This part joins the turning hub of a welding robot's forearm to the fork that holds its wrist. Taking the hub's face as datum, the hub has a 96 mm spigot 4 mm long, eight M6 threads on a 122 mm circle and a 6 mm dowel at the bottom of that circle, midway between two threads. The fork's face lies 290 mm ahead, with a 96 mm recess 5 mm deep and the same threads and dowel. Inside runs a 32 mm tube with two 8 mm leads coiled round it, 64 mm across with the joint at -35 degrees and opening as the joint turns toward +120. The leads wind through 485 degrees at -35, 330 at +120 and 570 at -120. Their coil ends 29 mm past the fork's face, in a way 72 mm wide. Expect 750 N m of bending and 297 N m of twist at the peaks, among spatter; 300 will be made each year.

The neck is a tube with a flange at each end, sand cast in A356 round a through core. Its weight hangs far out on the arm, which rules out iron.

The flanges are 136 mm across and 12 thick. They are turned on both sides, with a recess for the hub's spigot and a 96 mm spigot for the fork. Screws go in from the waist side, so the waist is held to 111 mm at the flanges; a 10 mm head then clears it by 0.5 mm.

The bore tapers from 92 to 85 mm. That is too tight for the coil as drawn: at +120 degrees its mean diameter grows to 56 x 485 / 330 = 82 mm, so it is 90 mm across and rubs on the bore, which is up to 5 mm too small at the front. Before the arm is built, the leads must be clamped shorter, so that the coil is 62 mm across with the joint at zero. It then opens to 82 mm and closes to 51 mm, still free of the tube. The fork's 72 mm way is too tight for that as well, and must be cored 86 mm wide over the first 50 mm from its face; at least 9 mm of wall stays round it. The wall is about 8 mm at the rear and 7 near the front. Even if the full 750 N m acted on the thinner end, the stress would be about 17 MPa, so stiffness and casting set the wall. Eight M6 at 8 kN hold 8 x 8,000 x 0.12 x 0.061 = 470 N m of twist.

The model, in build123d:

```python
"""Neck. x runs along its axis toward the fork and z up; the hub's face lies at x = 256."""

import math
from collections import namedtuple
from build123d import *

X = Vector(1, 0, 0)
Y = Vector(0, 1, 0)
UP, DOWN = (Align.CENTER, Align.CENTER, Align.MIN), (Align.CENTER, Align.CENTER, Align.MAX)
PITCH = {3: 0.5, 4: 0.7, 5: 0.8, 6: 1, 8: 1.25, 10: 1.5, 12: 1.75, 16: 2}  # ISO coarse threads
CLEAR = {3: 3.4, 4: 4.5, 5: 5.5, 6: 6.6, 8: 9, 10: 11, 12: 13.5, 16: 18}  # clearance holes: ISO 273 medium, but 0.5 more for M16
PLAY = 0.04  # off every spigot
LEAD = 0.5  # lead-in of bores and shaft ends
Holes = namedtuple("Holes", "at out d depth thread sink")
Bore = namedtuple("Bore", "at out steps")


def polar(r, angle):
    return Vector(r * math.cos(math.radians(angle)), r * math.sin(math.radians(angle)))


def facing(at, out):
    """The plane of a face: through at, looking along out."""
    x = X if abs(out.X) < 0.9 else Y
    return Plane(Vector(at), x_dir=x - out * x.dot(out), z_dir=out)


def ring(at, out, pcd, count, start=0):
    """The points of a bolt circle on that face."""
    return [facing(at, out).from_local_coords(polar(pcd / 2, start + 360 * k / count)) for k in range(count)]


def tapped(at, out, m, thread, through=False):
    return Holes([Vector(p) for p in at], out, m, thread if through else thread + 3 * PITCH[m], thread, None)


def drilled(at, out, d, depth, sink=None):
    """sink: diameter and depth of a counterbore."""
    return Holes([Vector(p) for p in at], out, d, depth, 0, sink)


def over(holes, grip, sink=None, depth=None):
    """Clearance holes in a piece that lies grip thick over those threads."""
    return drilled([p + holes.out * grip for p in holes.at], holes.out, CLEAR[holes.d], depth or grip, sink)


DOWEL_GRIP = 0.02
HUB_TO = 256
NECK_TO, NECK_FLANGE, NECK_FLANGE_T, NECK_PCD, NECK_SPIGOT, NECK_R, NECK_BORE = 546, 136, 12, 122, (96, 4), (54, 50), (92, 85)
NECK_SPIGOT_R = NECK_SPIGOT[0] / 2 - PLAY  # H8/f7 at both ends of the neck, whose faces are turned
HUB_THREADS = tapped(ring((HUB_TO, 0, 0), X, NECK_PCD, 8, 22.5), X, 6, 15)
FORK_THREADS = tapped(ring((NECK_TO, 0, 0), -X, NECK_PCD, 8, 22.5), -X, 6, 15)
HUB_DOWEL = drilled([(HUB_TO, 0, -NECK_PCD / 2)], X, 6 - DOWEL_GRIP, 8)
FORK_DOWEL = drilled([(NECK_TO, 0, -NECK_PCD / 2)], -X, 6 - DOWEL_GRIP, 8)


def drill(*patterns):
    """Cuts holes; a thread stands at its major diameter, with its tap drill beyond it."""
    for h in patterns:
        with Locations(*(facing(p, h.out) for p in h.at)):
            Cylinder(h.d / 2, h.thread or h.depth, align=DOWN, mode=Mode.SUBTRACT)
            if h.thread and h.depth > h.thread:
                Cylinder(round(h.d - PITCH[h.d] + 0.01, 1) / 2, h.depth, align=DOWN, mode=Mode.SUBTRACT)
            if h.sink:
                with Locations((0, 0, -h.sink[1])):
                    Cylinder(h.sink[0] / 2, h.sink[1] + 2, align=UP, mode=Mode.SUBTRACT)


def spun(profile, plane=Plane.XY, mode=Mode.ADD):
    """Revolves a profile of (radius, height) about the plane's normal; a point with a third value is reached on an arc about that centre."""
    points = list(dict.fromkeys(profile))
    place = lambda p: plane.from_local_coords((p[0], 0, p[1]))
    edges = []
    for a, b in zip(points, points[1:] + points[:1]):
        start, end, centre = place(a), place(b), b[2:] and place(b[2])
        edges.append(Edge.make_three_point_arc(start, centre + (start + end - centre * 2).normalized() * (end - centre).length, end) if b[2:] else Edge.make_line(start, end))
    revolve(Face(Wire(edges)), Axis(plane.origin, plane.z_dir), mode=mode)


def bore(*bores):
    """Cuts stepped bores, each with a lead-in at its mouth."""
    for b in bores:
        mouth = b.steps[0][0] / 2
        profile, top = [(0, 1), (mouth + LEAD + 1, 1)], -LEAD
        for d, depth in b.steps:
            profile += [(d / 2, top), (d / 2, -depth)]
            top = -depth
        spun(profile + [(0, top)], facing(b.at, b.out), Mode.SUBTRACT)


ALONG_X = facing((0, 0, 0), X)
NECK_BACK_BORE = Bore((HUB_TO, 0, 0), -X, [(NECK_SPIGOT[0], NECK_SPIGOT[1] + 1)])
NECK_HOLES = [over(threads, NECK_FLANGE_T) for threads in (HUB_THREADS, FORK_THREADS)]
NECK_DOWELS = [holes._replace(out=-holes.out, d=round(holes.d), depth=NECK_FLANGE_T) for holes in (HUB_DOWEL, FORK_DOWEL)]
NECK_FRONT = [(NECK_FLANGE / 2, NECK_TO), (NECK_SPIGOT_R, NECK_TO), (NECK_SPIGOT_R, NECK_TO + NECK_SPIGOT[1] - LEAD), (NECK_SPIGOT[0] / 2 - LEAD, NECK_TO + NECK_SPIGOT[1])]
NECK_FACES, NECK_ROOT, NECK_LAND = (HUB_TO + NECK_FLANGE_T, NECK_TO - NECK_FLANGE_T), 55.5, 5  # where the screws' heads lie
NECK_WAIST = [(NECK_ROOT, NECK_FACES[0]), (NECK_ROOT, NECK_FACES[0] + NECK_LAND), (NECK_R[0], NECK_FACES[0] + 14), (NECK_R[1], NECK_FACES[1] - 40), (NECK_R[1] + 1.5, NECK_FACES[1] - 20),
              (NECK_ROOT, NECK_FACES[1] - NECK_LAND), (NECK_ROOT, NECK_FACES[1])]

with BuildPart() as neck:
    spun([(NECK_BORE[0] / 2, HUB_TO), (NECK_FLANGE / 2, HUB_TO), (NECK_FLANGE / 2, NECK_FACES[0]), *NECK_WAIST,
          (NECK_FLANGE / 2, NECK_FACES[1]), *NECK_FRONT, (NECK_BORE[1] / 2, NECK_FRONT[-1][1])], ALONG_X)
    bore(NECK_BACK_BORE)
    drill(*NECK_HOLES, *NECK_DOWELS)

result = neck.part
```
